- Joins a gearmotor to its mount in a wheeled robot; four per robot, 600 a year.
- Datum: the motor's axis.
- Gearhead: 42 mm face with a pilot, 25 diameter and 2 high with two flats, and four M4 threads, 6 deep, on a 35 circle at 45 degrees.
- Mount: a flat aluminium face, 76 × 50.8, with a 34 mm square window in its middle. It has M3 nuts at (±31, ±16) and holes for 3 mm pins at (±31, 0).
- A collar on the motor's shaft turns inside the window, starting 4.1 from the gearhead's face.
- The motor must stay in line with a wheel bearing at the far side of the mount.
- Peak torque 5.7 N m; side load through the pilot up to about 200 N in hard turns.
- Dry inside, with outdoor temperatures.

Alignment is the real job, so the motor is located by bores and only held by screws. The 25 mm bore takes the pilot, and two 3 mm holes take spring pins into the mount. The laser leaves the bore undersize. Bore and pin holes are then finished together in one jig, so their distances don't depend on the cutting.

The plate is 3.18 mm 5052, 76 × 50.8 like the face that it lies on. That thickness holds the whole 2 mm pilot and stays 0.9 clear of the turning collar. An M4 × 8 screw then reaches 4.8 mm into the 6 mm threads.

At peak torque each pin carries 5.7 N m / (2 × 31 mm) = 92 N, which is little. The M3 holes are 3.4 mm, so the screws never fight the pins. Flat and unbent, the plate has no bending error.

The model, in OpenSCAD:

```openscad
// Motor plate.

$fn = 96;

PLATE = 3.18;
CLEAR_3 = 3.4;  // clearance holes by screw size
CLEAR_4 = 4.5;
CORNERS = [[-1, -1], [1, -1], [-1, 1], [1, 1]];  // front left, front right, rear left, rear right
TUBE_H = 50.8;
TUBE_L = 76;
PLATE_SCREWS = [for (s = CORNERS) [s.x * 31, s.y * 16]];
PLATE_PINS = [[-31, 0], [31, 0]];
PIN_D = 3;
PILOT_D = 25;
MOTOR_PCD = 35;
CORNER_R = 2;

function polar(radius, angle) = radius * [cos(angle), sin(angle)];

// Four holes on a circle.
function circle_of(diameter, start = 45) =
    [for (k = [0:3]) polar(diameter / 2, start + 90 * k)];

module holes(points, d) {
    for (p = points)
        translate(p) circle(d = d);
}

module motor_plate_blank(bore) {
    difference() {
        offset(r = CORNER_R)
            square([TUBE_L - 2 * CORNER_R, TUBE_H - 2 * CORNER_R], center = true);
        circle(d = bore);
        holes(circle_of(MOTOR_PCD), CLEAR_4);
        holes(PLATE_SCREWS, CLEAR_3);
    }
}

linear_extrude(height = PLATE)
    difference() {
        motor_plate_blank(PILOT_D);  // the bore centres the gearhead's pilot
        holes(PLATE_PINS, PIN_D);
    }
```
